On top of each porcelain post of a 10 kV outdoor disconnector, a live fitting carries the conductor on two M8 screws, 36 mm apart, which enter it by 10.5 to 14.5 mm, depending on the shims under the conductor. Measured down from the conductor's seat, the porcelain's end lies at 22 mm under a 1 mm rubber pad, is 45 mm across with a groove and four flats, and is set in Portland cement; the earthed foot fitting begins at 166 mm and needs 120 mm of air, and the opposite contact's tip, 170 mm from the post's axis and 2 mm above the seat, makes every millimetre of width a loss to the open gap. The post is tested with 4 kN sideways at its top and can be twisted with 75 N m; 9,000 a year, for 25 years at -60 to +40 °C.

Width costs open gap here, so the cap is kept to 70 mm at its lower edge and 67 mm at its shoulder, which leaves about 137 mm to the opposite contact. Its lower edge is 43 mm below the seat, 123 mm from the earthed fitting.

The 59 mm socket mouth gives 7 mm of cement round the porcelain, inside a wall of 5.5 mm that thins to about 4 mm behind the groove. That groove, 1.5 mm deep, stops the cement pulling out. Four ribs take the twist, 75 / 0.0268 / 4 = 700 N each. The groove is an undercut, so the A356 is gravity die cast over a sand core.

Two lugs raise the seat 11 mm above the body. Without them only 10 mm of metal would lie over the socket, less than the screws enter. With them, 15 mm of thread fits, and the drilled holes stay closed.

Bitumen in the socket protects the aluminium from the alkaline cement.

CAD program (FreeCAD, mm):

```python
"""Post cap. z runs up from its lower edge; the conductor's seat is at z = 43."""

import math
import FreeCAD as App
import Part
from FreeCAD import Vector


def sin(degrees):
    return math.sin(math.radians(degrees))


def cos(degrees):
    return math.cos(math.radians(degrees))


def tan(degrees):
    return math.tan(math.radians(degrees))


def polar(radius, degrees):
    return (radius * cos(degrees), radius * sin(degrees))


PITCH = {8: 1.25, 10: 1.5}
CAP_D, CAP_TOP_D, CAP_H = 70, 67, 32
CAP_LUG_D, CAP_LUG_H, CAP_LUG_ANGLE, CAP_LUG_INSIDE = 55, 11, 108, 8.5
CAP_BOLTS, CAP_THREAD, CAP_DRILL = 36, 15, 17.5
CAP_SOCKET_D, CAP_SOCKET_H = 59, 22
CAST_DRAFT, CAST_R = 3, 2
KEYS, KEY_R, KEY_PROUD, KEY_SUNK = 4, 3.5, 3, 4  # ribs in the socket lock the cement against turning
CAP_GATE = (8, 5)
GROOVE_FROM, GROOVE_TO, GROOVE_DEEP = 5, 14, 1.5  # in the porcelain's unglazed end and in the socket: the cement can't pull out

ORIGIN, Z_AXIS = Vector(0, 0, 0), Vector(0, 0, 1)


def revolved(points):
    """The solid that a closed (radius, z) profile makes about the z axis."""
    outline = [Vector(x, 0, z) for x, z in points]
    return Part.Face(Part.makePolygon(outline + outline[:1])).revolve(ORIGIN, Z_AXIS, 360)


def socket(mouth, depth):
    """The room in an end fitting, from its floor at z = 0 up to its mouth, with its groove and less its keys."""
    floor, key_h = mouth / 2 - depth * tan(CAST_DRAFT), depth - KEY_SUNK
    groove = [(0, GROOVE_FROM), (GROOVE_DEEP, GROOVE_FROM + GROOVE_DEEP), (GROOVE_DEEP, GROOVE_TO - GROOVE_DEEP), (0, GROOVE_TO)]
    wall = [(floor + z * tan(CAST_DRAFT) + out, z) for out, z in [(0, 0), *groove, (0, depth)]]
    room = revolved([(0, 0), *wall, (0, depth)])
    room = room.makeFillet(CAST_R, [e for e in room.Edges if isinstance(e.Curve, Part.Circle) and abs(e.CenterOfMass.z) < 0.01])
    keys = []
    for i in range(KEYS):
        x, y = polar(floor + KEY_R - KEY_PROUD, (180 + 360 * i) / KEYS)
        keys.append(Part.makeCone(KEY_R, KEY_R - key_h * tan(CAST_DRAFT), key_h, Vector(x, y, 0)))
    return room.cut(keys)


def lug_outline(inset, z):
    """Outline of the lug on the +x side, drawn in by inset, at height z."""
    half, r, outside = CAP_LUG_ANGLE / 2, 2 * CAST_R, CAP_LUG_D / 2
    # centres of the rounded corners
    inner_x = CAP_LUG_INSIDE + r
    inner_y = inner_x * tan(half) - r / cos(half)
    turn = half - math.degrees(math.asin(r / (outside - r)))
    outer_x, outer_y = polar(outside - r, turn)
    arcs = [
        ((inner_x, -inner_y), r, 180, 270 - half),
        ((outer_x, -outer_y), r, 270 - half, 360 - turn),
        ((0, 0), outside, -turn, turn),
        ((outer_x, outer_y), r, turn, 90 + half),
        ((inner_x, inner_y), r, 90 + half, 180),
    ]

    def point(centre, radius, degrees):
        x, y = polar(radius - inset, degrees)
        return Vector(centre[0] + x, centre[1] + y, z)

    edges = []
    for i, (centre, radius, start, end) in enumerate(arcs):
        last = point(centre, radius, end)
        edges.append(Part.Arc(point(centre, radius, start), point(centre, radius, (start + end) / 2), last).toShape())
        following = arcs[(i + 1) % len(arcs)]
        first = point(*following[:3])
        if last.distanceToPoint(first) > 0.001:
            edges.append(Part.LineSegment(last, first).toShape())
    return Part.Wire(edges)


def tapped_hole(d, thread, drilled):
    """The room of a blind tapped hole, from z = 0 downward."""
    core = (d - PITCH[d]) / 2
    return revolved([(0, 0), (0, -drilled - core / tan(59)), (core, -drilled), (core, -thread), (d / 2, -thread), (d / 2, 0)])


def gate_pad(diameter, gate):
    """A flat on a casting's side, from the parting at z = 0 upward."""
    width, height = gate
    y, top = diameter / 2, width / 2 - height * tan(CAST_DRAFT)
    outline = [Vector(-width / 2, y, 0), Vector(width / 2, y, 0), Vector(top, y, height), Vector(-top, y, height)]
    return Part.Face(Part.makePolygon(outline + outline[:1])).extrude(Vector(0, -CAST_R, 0))


def cap_casting():
    cap = Part.makeCone(CAP_D / 2, CAP_TOP_D / 2, CAP_H)
    cap = cap.makeFillet(CAST_R, [e for e in cap.Edges if isinstance(e.Curve, Part.Circle)])

    top = CAP_H + CAP_LUG_H
    lug = Part.makeLoft([lug_outline(0, CAP_H), lug_outline(CAP_LUG_H * tan(CAST_DRAFT), top)], True, True)
    cap = cap.fuse([lug, lug.rotated(ORIGIN, Z_AXIS, 180)]).removeSplitter()

    # the feet of the lugs, without the rim of the deck
    feet = [
        e for e in cap.Edges
        if all(abs(v.Z - CAP_H) < 0.01 and math.hypot(v.X, v.Y) < CAP_LUG_D / 2 + 0.01 for v in e.Vertexes)
    ]
    cap = cap.makeFillet(CAST_R, feet)
    cap = cap.makeFillet(CAST_R / 2, [e for e in cap.Edges if all(abs(v.Z - top) < 0.01 for v in e.Vertexes)])

    cap = cap.fuse(gate_pad(CAP_D, CAP_GATE).translated(Vector(0, 0, CAST_R))).removeSplitter()
    room = socket(CAP_SOCKET_D, CAP_SOCKET_H).rotated(ORIGIN, Vector(1, 0, 0), 180)
    return cap.cut(room.translated(Vector(0, 0, CAP_SOCKET_H)))


hole = tapped_hole(8, CAP_THREAD, CAP_DRILL)
holes = [hole.translated(Vector(x, 0, CAP_H + CAP_LUG_H)) for x in (-CAP_BOLTS / 2, CAP_BOLTS / 2)]

result = cap_casting().cut(holes).removeSplitter()
Part.show(result)
```
